The moving handle of a one-handed pipe cutter turns on a 5.9 mm bolt, between body ears 18 mm apart, and drives a pawl on a 4.9 mm pin at (12.6, 0.3) from the bolt, with x toward the tip and y toward the fixed handle. Inside it must fit a holding pawl 6.4 mm wide on the bolt and the drive pawl, 10.8 mm wide, on its pin; a spring rod with a 5 mm head pushes it open at (-5.6, 8.2), 5.9 mm to the front of the middle, and a snap-on grip covers its underside with four 3.5 mm studs at x = 64, 88, 110 and 132. It swings 36.5 degrees up to the fixed handle, which it meets near (27, 46), and 26 degrees down to a body wall that lies along -116 degrees from the bolt; a latch hook 7.8 mm wide catches its tip about 150 mm out. The hand squeezes with 300 N at x = 100, outdoors, and 100,000 are made a year.

The squeeze puts 300 × 100 / 12.6 = 2.4 kN on the pawl pin at its start. As the pin swings up, the pawl's line of force comes to within about 9.8 mm of the bolt, and the load grows to 300 × 100 / 9.8 = 3.1 kN. A channel open toward the fixed handle carries this in its two walls and leaves the middle free for the pawls. Die-cast A380 gives channel, stops and eyes in one piece; the eyes are reamed in line and the casting is powder coated.

At the pawl pin the walls are about 3.7 mm thick: 3100 / (2 × 3.7 × 5) = 84 MPa of bearing at the end of the squeeze. The gap is 7.2 mm at the bolt and about 11.8 mm at the drive pawl.

A bridge near x = 49 ties the walls together and carries the bumper that meets the fixed handle. Bending there is 300 × 51 = 15 N·m, so it blends into the walls with 2.5 mm radii and into the floor with 4 mm. This place still needs a fatigue test. A horn on the front cheek takes the spring rod, a heel stops the opening swing, and a fork at the tip takes the hook.

CAD program (FreeCAD, mm):

```python
"""Lever."""

import FreeCAD as App
import Part
from FreeCAD import Vector
from math import radians, sin, tan

PAWL_AT = (12.6, 0.3)  # on the lever
BORE = 6
PAWL_BORE = 5
DRAFT = 2
CORE_DRAFT = 3
SHELL_T = 1
LUG_D, LUG_NECK = 3.5, 2.9  # the neck is a little shorter than the wall is thick, so that it draws the grip down
LEVER = [(7.9, -7.7, 1.2), (8.7, 2.2, 6), (19, 11, 14), (48.6, 19.4, 90), (115.6, 8.2, 300), (155.8, -5.6, 6), (155.3, -17.8, 4), (129.6, -10.8, 20), (39.6, -8.1, 20)]
NOSE = [(-6.6, 6.5, 6.4), (-6.6, -6.6, 6.5), (0.6, -6.6), (0.6, -7.7), (19, -7.7), (23.6, 10.5), (5, 8.1, 3), (2.5, 6.5, 3)]
HORN = [(-4.2, 3), (5.5, 3), (5.5, 8.1), (-6.75, 13.2, 2)]  # on the front cheek, for the rod
HEEL = [(0, -5), (0, -9.7, 0.6), (8.6, -7.7), (8.6, -5)]  # meets the body when the lever is pulled open
LEVER_HALF, LEVER_DRAFT, LEVER_TAPER, LOWER_WALL, NOSE_HALF, NOSE_DRAFT = 9.8, 1.5, 0.7, 1.5, 8.6, 1
CHANNEL_HALF, CHANNEL_TAPER, CHEEK_HALF, CHEEK_END, FLOOR = 6, 0.5, 3.6, 4.6, -5
BRIDGE_R, BRIDGE_FOOT, TIGHT_R = 2.5, 4, 0.7  # the bridge blends into the walls and the floor; only the pawl and the hook need tight corners
CHANNEL = [  # from the nose to the tip, with the bridge between the second and the third: (radius at the walls, corners)
    (TIGHT_R, [(CHEEK_END - 1.2, 30, 1), (CHEEK_END, FLOOR, 0.8), (24, FLOOR, 0.8), (25.2, 30, 1)]),
    (BRIDGE_R, [(14, 30, 3), (15, FLOOR, 3), (27, FLOOR, 15), (46.4, 2.4, BRIDGE_FOOT), (47.3, 30, 3)]),
    (BRIDGE_R, [(50.9, 30, 3), (51.8, 2.2, BRIDGE_FOOT), (77.6, 5.1, 100), (119.6, -2.4, 200), (146.1, -8.9, 3), (147.8, 30, 3)]),
    (TIGHT_R, [(139.2, 30, 1), (140.8, -7.6, 0.8), (151.4, -10.2, 0.8), (153.1, 30, 1)])]
CHEEKS = [(-10, -12), (0, -12), (0, FLOOR), (10, FLOOR), (10, 20), (-10, 20)]
FORK = [(146.9, -24), (147.6, -7.3, 0.5), (159.6, -9.9), (159.6, -24)]  # takes the hook
BUMPER = [(46.8, 14), (51.4, 14), (51.2, 20.3, 2), (47, 20.3, 2)]
BUMPER_FOOT, SEAM_R = 1, 0.8  # fillets round the bumper and in the step that the grip lies in
LOWER_SEAM = [(-20, -16), (11.4, -16), (45.6, 11.7, 58), (104.6, 6.5, 250), (145.4, -5.3, 7), (146.6, -24), (170, -24), (170, 40), (-20, 40)]
LOWER_CORE = [(0, -7.3, 6), (29.3, -7.3, 17), (43.6, -1.7, 25), (77.6, 2.1, 100), (119.6, -5.4, 200), (165, -16.4, 6), (165, 30, 6), (0, 30, 6)]
LOWER_LUGS = [(64, 0.6), (88, 0.2), (110, -3.7), (132, -8.4)]
LATCH_HALF = 3.9


def outline(corners, inset=0):
    """A closed outline through corners (x, y) or (x, y, radius). Only a convex one can be inset."""
    points = [Vector(*c[:2]) for c in corners]
    turns = []
    for i, (corner, p) in enumerate(zip(corners, points)):
        r = (*corner, 0)[2]
        back = (points[i - 1] - p).normalize()
        ahead = (points[(i + 1) % len(points)] - p).normalize()
        half = back.getAngle(ahead) / 2
        inward = (back + ahead).normalize()
        p = p + inward * (inset / sin(half))
        if r:
            r -= inset
        reach = r / tan(half)
        middle = p + inward * (r / sin(half) - r)
        turns.append((r, p + back * reach, middle, p + ahead * reach))
    end = turns[-1][3]
    edges = []
    for r, first, middle, last in turns:
        edges.append(Part.LineSegment(end, first).toShape())
        if r:
            edges.append(Part.Arc(first, middle, last).toShape())
        end = last
    return Part.Wire(edges)


def flank(half, along=0, up=0):
    """The block outside a side face, half from the middle plane at the origin, that closes in along x and upward by these angles."""
    block = Part.makeBox(600, 600, 20, Vector(-300, -300, 0))
    normal = Vector(tan(radians(along)), tan(radians(up)), 1)
    block.Placement = App.Placement(Vector(0, 0, half), App.Rotation(Vector(0, 0, 1), normal))
    return block


def slab(corners, side, rim=0, taper=0):
    """The outline from the middle plane out to its side face, with a rounded rim."""
    up = Vector(0, 0, 10.5)
    if taper:
        top = outline(corners, up.z * tan(radians(taper))).translated(up)
        part = Part.makeLoft([outline(corners), top], True, True)
    else:
        part = Part.Face(outline(corners)).extrude(up)
    part = part.cut(side)
    if rim:
        face = max(part.Faces, key=lambda f: f.CenterOfMass.z)
        part = part.makeFillet(rim, face.Edges)
    return part


def both(half):
    return half.fuse(half.mirror(Vector(0, 0, 0), Vector(0, 0, 1))).removeSplitter()


def lug_hole(at):
    """The hole in the handle for a stud of the grip's rubber."""
    x, y = at
    top = SHELL_T + 0.55
    return Part.makeCylinder(LUG_D / 2 + 0.05, LUG_NECK + 2 + top, Vector(x, y + LUG_NECK + 2, 0), Vector(0, -1, 0))


def lower_seat():
    """All that is lever and not grip."""
    core = both(slab(LOWER_CORE, flank(LEVER_HALF - LOWER_WALL, LEVER_TAPER, -LEVER_DRAFT), 4.7))
    seat = Part.Face(outline(LOWER_SEAM)).translated(Vector(0, 0, -30)).extrude(Vector(0, 0, 60))
    seat = seat.fuse(core).removeSplitter()
    # the step runs where the tall walls of the seam meet the core
    walls = [f for f in seat.Faces if f.BoundBox.ZLength > 20]
    near = App.BoundBox(-50, -50, -20, 200, 50, 20)
    step = [e for f in walls for e in f.Edges if near.isInside(e.BoundBox)]
    return seat.makeFillet(SEAM_R, step)


def lever_outside():
    nose_side = flank(NOSE_HALF, 0, NOSE_DRAFT)
    body = both(slab(LEVER, flank(LEVER_HALF, LEVER_TAPER, -LEVER_DRAFT), 1))
    body = body.fuse(both(slab(NOSE, nose_side))).removeSplitter()
    body = body.fuse(slab(HORN, nose_side)).removeSplitter()
    body = body.fuse(both(slab(HEEL, nose_side, taper=CORE_DRAFT))).removeSplitter()
    body = body.common(lower_seat()).removeSplitter()
    body = body.fuse(both(slab(BUMPER, flank(CHANNEL_HALF + 2.3, 0, CORE_DRAFT)))).removeSplitter()
    # the foot of the bumper, on the back of the lever
    near = App.BoundBox(46, 16.9, -8, 52, 17.5, 8)
    body = body.makeFillet(BUMPER_FOOT, [e for e in body.Edges if near.isInside(e.CenterOfMass)])
    return body.cut(both(slab(FORK, flank(LATCH_HALF + 0.5, 0, CORE_DRAFT))))


def lever_inside():
    """What the core takes out of the lever."""
    hollow = both(slab(CHEEKS, flank(CHEEK_HALF, 0, -DRAFT)))
    for radius, corners in CHANNEL:
        part = both(slab(corners, flank(CHANNEL_HALF, CHANNEL_TAPER, -DRAFT), radius))
        hollow = hollow.fuse(part).removeSplitter()
    for at in LOWER_LUGS:
        hollow = hollow.fuse(lug_hole(at)).removeSplitter()
    return hollow


lever = lever_outside().cut(lever_inside())
for at, d in (((0, 0), BORE), (PAWL_AT, PAWL_BORE)):
    lever = lever.cut(Part.makeCylinder(d / 2, 24, Vector(*at, -12)))

result = lever.removeSplitter()
Part.show(result)
```
